Each arm of our drone folds at a hinge, and one hand in a wet glove must lock it without tools. Six arms, 200 drones: 1,200 a year.

All positions run outward from the hinge pivot, along the arm. The fixed half ends in a hood with an M35 x 1.5 outside thread from 37 to 59 mm. The swinging half lies inside it. Its underside carries a 45° cone that narrows from 38.4 mm diameter at 36.8 mm to 31 mm at 40.5 mm. Pushing on this cone lifts the arm home. From 59.5 mm outward the arm is a 30 mm tube, and the step in front of it is 31 mm across.

A sprung 3 mm ball points outward from a face at 14 mm, 21.25 mm above the axis, and stands 1.8 mm proud. It should stop the lock from shaking loose. Unlocked, the part waits on the tube, which is free up to an O-ring at 157 mm that stops it.

Flight thrust shuts the hinge by itself. The lock holds the arm up on the ground and in bumps.

A threaded ring that slides along the tube does the job and can't be lost. I turn it from acetal, which slides on anodised aluminium without grease and shrugs off grit and spray.

From the hinge side, the bore starts at 39 mm, narrows in a 45° cone that matches the arm's, and goes on as 18.5 mm of M35 thread. At the far end a 3 mm lip with a 30.4 mm bore guides the ring on the tube. When it is tight, the lip stays 0.5 mm off the arm's step, so the cone takes the force and not the lip.

The body is 46 mm across, which leaves 5.5 mm of wall round the thread. Smooth acetal would slip in a wet glove, so the body gets a coarse diamond knurl from 8 to 42 mm from the rim. The program states its place for the drawing and leaves out its teeth. The rim grows to 48 mm and carries twelve shallow dimples for the ball, one every 30°. The ring therefore finds a click within 0.13 mm of travel. The ball reaches only 0.3 mm past the rim of the tight ring, though: a ring that comes tight more than 0.3 mm too far out finds none, and its cone must be skimmed until it does. The long thread costs about 13 turns.

CAD program (build123d, mm):

```python
"""Lock collar."""

import math
from build123d import *

BARREL_D = 35
PLUNGER_Z = 21.25
RELIEF_W = 3
TONGUE_TO = 59.5
WEDGE_TO = 36.5
COLLAR_D, COLLAR_L, COLLAR_LIP, COLLAR_MOUTH, COLLAR_BORE = 46, 47.5, 3, 39, 30.4
COLLAR_RIM_D, COLLAR_RIM = 48, 3
COLLAR_KNURL = (8, 42)  # a coarse diamond knurl for wet gloves, from the rim: for the drawing, its teeth are not modelled
COLLAR_LOCKED = TONGUE_TO + 0.5 + COLLAR_LIP - COLLAR_L  # its lip stays clear, so that the cone bears
DIMPLES, DIMPLE_D, DIMPLE_DEPTH = 12, 2, 0.4


def tan(degrees):
    return math.tan(math.radians(degrees))


def polar(r, degrees):
    return r * math.cos(math.radians(degrees)), r * math.sin(math.radians(degrees))


def circle_of(d, count, start=45):
    return [polar(d / 2, start + 360 * k / count) for k in range(count)]


def outline(*points, plane=Plane.XY):
    """A face through corners, in order."""
    return plane * Face(Wire.make_polygon([(*p, 0) for p in points]))


def about_z(*points):
    """A section (radius, z) to revolve about z."""
    return outline(*points, plane=Plane.XZ)


def rod(d, start, way, length):
    """A cylinder from a point along a direction: a pin to add, or a hole to take away."""
    return Solid.make_cylinder(d / 2, length, Plane(start, z_dir=way))


def drilled(d, start, way, depth):
    """A blind hole that ends in the drill's point."""
    point = Plane(Vector(start) + Vector(way).normalized() * depth, z_dir=way)
    return rod(d, start, way, depth).fuse(Solid.make_cone(d / 2, 0, d / 2 / tan(59), point))


def collar_outline():
    """Outside and inside as (radius, z), from the rim that faces the hinge."""
    r, mouth, thread, lip = COLLAR_D / 2, COLLAR_MOUTH / 2, BARREL_D / 2, COLLAR_L - COLLAR_LIP
    rim, cone = COLLAR_RIM_D / 2, WEDGE_TO - COLLAR_LOCKED
    outside = [(rim - 0.3, 0), (rim, 0.3), (rim, COLLAR_RIM), (r, COLLAR_RIM + 2), (r, COLLAR_L - 4), (r - 4, COLLAR_L)]
    inside = [(mouth, 0), (mouth, cone), (thread, cone + mouth - thread), (thread, lip - RELIEF_W), (thread + 0.3, lip - RELIEF_W), (thread + 0.3, lip), (COLLAR_BORE / 2, lip), (COLLAR_BORE / 2, COLLAR_L)]
    return outside, inside


outside, inside = collar_outline()
with BuildPart() as collar:
    revolve(about_z(*outside, *reversed(inside)), Axis.Z)
    for x, y in circle_of(2 * PLUNGER_Z, DIMPLES, 0):  # the plunger clicks into these
        add(drilled(DIMPLE_D, (x, y, 0), (0, 0, 1), DIMPLE_DEPTH), mode=Mode.SUBTRACT)

result = collar.part
```
